- The part holds up the top edge of a tilted solar panel on a lander's deck.
- Datum: the lower pin. The upper pin is 758.4 mm away, nearly straight up. Both are M10 screws, and parallel.
- At each pin it lies against a 6.35 mm plate. The lower plate reaches 22.5 mm up past its pin, the upper one 14 mm down past its own. The two plates' faces are in one plane, and both plates stand on the same side of the prop.
- Room: the deck is 22 mm below the lower pin. Beyond the upper pin, a frame corner starts after 22 mm.
- Load, push or pull: 1.5 kN in a hard landing with drift, and estimated peaks of 3.3 kN while the deck rings.
- It stands outdoors. Two a year.

Flat faces at the pins and a stiff middle suit a tube with its ends pressed flat. There are no end fittings to make or weld.

The tube is 31.75 × 1.6 mm 6061, pressed while soft and then heat treated to T6. It is 788.4 mm long, so each end reaches 15 mm past its pin, clear of the deck and the frame corner. Both flats are 42 mm long, which takes them past the plates' edges, and lie in one plane, like the plates they meet.

Pinned at both ends, the round tube buckles at π² × 70,000 × 17,270 / 758.4² = 20.7 kN, six times the peak. The flats are weaker, because the force enters at their face, 1.6 mm off the tube's axis. That makes 5.3 N m. The two walls of a flat are only pressed together, so at worst each bends by itself: 163 MPa across an 11 mm pin hole. The force itself adds 27 MPa, which makes 190 MPa, against 240 MPa.

Pressing closes both ends, so a 4 mm vent goes through both walls, 50 mm from the lower end. That is just above the flat, so it also drains the tube: less than 3 mm of water stays below it. With the vent up in the round tube, at 130 mm, water that gets in would stand 80 mm deep, and frost could split the tube. At 50 mm the tube is already 9 mm deep, so the vent weakens it less than the pin hole weakens the flat.

The part in CadQuery (millimetres):

```python
"""Panel prop. X runs up the prop from its lower end, which is 15 mm below the lower pin."""

from math import cos, pi, radians, sin
import cadquery as cq

SKIN = 1.52
CLEAR = {3: 3.2, 4: 4.5, 5: 5.5, 6: 6.6, 8: 9, 10: 11, 12: 12.5}
VENT_D, VENT_AT = 4, 50  # diameter, and distance from the lower end: just above the flat, so that it drains
DECK_TOP = 918
FLAT_TAPER = 1.2  # diameters from a pressed flat to the round tube
CLEAT_PIN = 22
CLEAT_Z = DECK_TOP + CLEAT_PIN
PANEL_W = 990
PANEL_TILT = 55
PANEL_AT = 1556
PANEL_Z = 955
RAIL = 31.75
PROP_AT, PROP_D, PROP_WALL, PROP_FLAT, PROP_EYE = 1000, 31.75, 1.6, 42, 15
PROP_LUG_REACH = 36  # from the face of the panel's frame to the upper pin, along the prop


def flat_width(d, wall):
    return pi * (d - wall) / 2 + wall


PANEL = cq.Plane(
    origin=(PANEL_AT, 0, PANEL_Z),
    xDir=(0, 1, 0),
    normal=(sin(radians(PANEL_TILT)), 0, cos(radians(PANEL_TILT))),
)
PROP_FOOT = cq.Vector(PROP_AT, 0, CLEAT_Z)
PROP_AIM = PANEL.toWorldCoords((0, PANEL_W - RAIL / 2, -SKIN - RAIL))
PROP_WAY = (PROP_AIM - PROP_FOOT).normalized()
PROP_PIN = PROP_AIM - PROP_WAY * PROP_LUG_REACH
PROP_L = (PROP_PIN - PROP_FOOT).Length + 2 * PROP_EYE


def pressed_tube(d, wall, length, start_flat, end_flat, holes):
    """A tube along X with ends pressed flat across Y; holes (x, z, diameter) run along Y."""
    width, taper = flat_width(d, wall), FLAT_TAPER * d
    ends = [(x, inward, flat) for x, inward, flat in ((0, 1, start_flat), (length, -1, end_flat)) if flat]
    first, last = start_flat and start_flat + taper, length - (end_flat and end_flat + taper)

    def transition(x, inward, flat, less):
        return (
            cq.Workplane("YZ", origin=(x + inward * (flat + less), 0, 0))
            .slot2D(width - 1.5 * less, 2 * wall - less / 2, 90)
            .workplane(offset=inward * (taper - less))
            .slot2D(d - less - 0.02, d - less - 0.04, 90)
            .loft(ruled=True)
        )

    tube = (
        cq.Workplane("YZ", origin=(first, 0, 0))
        .circle(d / 2)
        .circle(d / 2 - wall)
        .extrude(last - first)
    )
    for x, inward, flat in ends:
        pressed = cq.Workplane("YZ", origin=(x, 0, 0)).slot2D(width, 2 * wall, 90).extrude(inward * flat)
        tube = (
            tube.union(pressed)
            .union(transition(x, inward, flat, 0))
            .cut(transition(x, inward, flat, 2 * wall))
        )
    for x, z, size in holes:
        tube = tube.cut(cq.Workplane("XZ").center(x, z).circle(size / 2).extrude(d, both=True))
    return tube


PROP = (PROP_D, PROP_WALL, PROP_L, PROP_FLAT, PROP_FLAT, [(PROP_EYE, 0, CLEAR[10]), (PROP_L - PROP_EYE, 0, CLEAR[10]), (VENT_AT, 0, VENT_D)])

result = pressed_tube(*PROP)
```
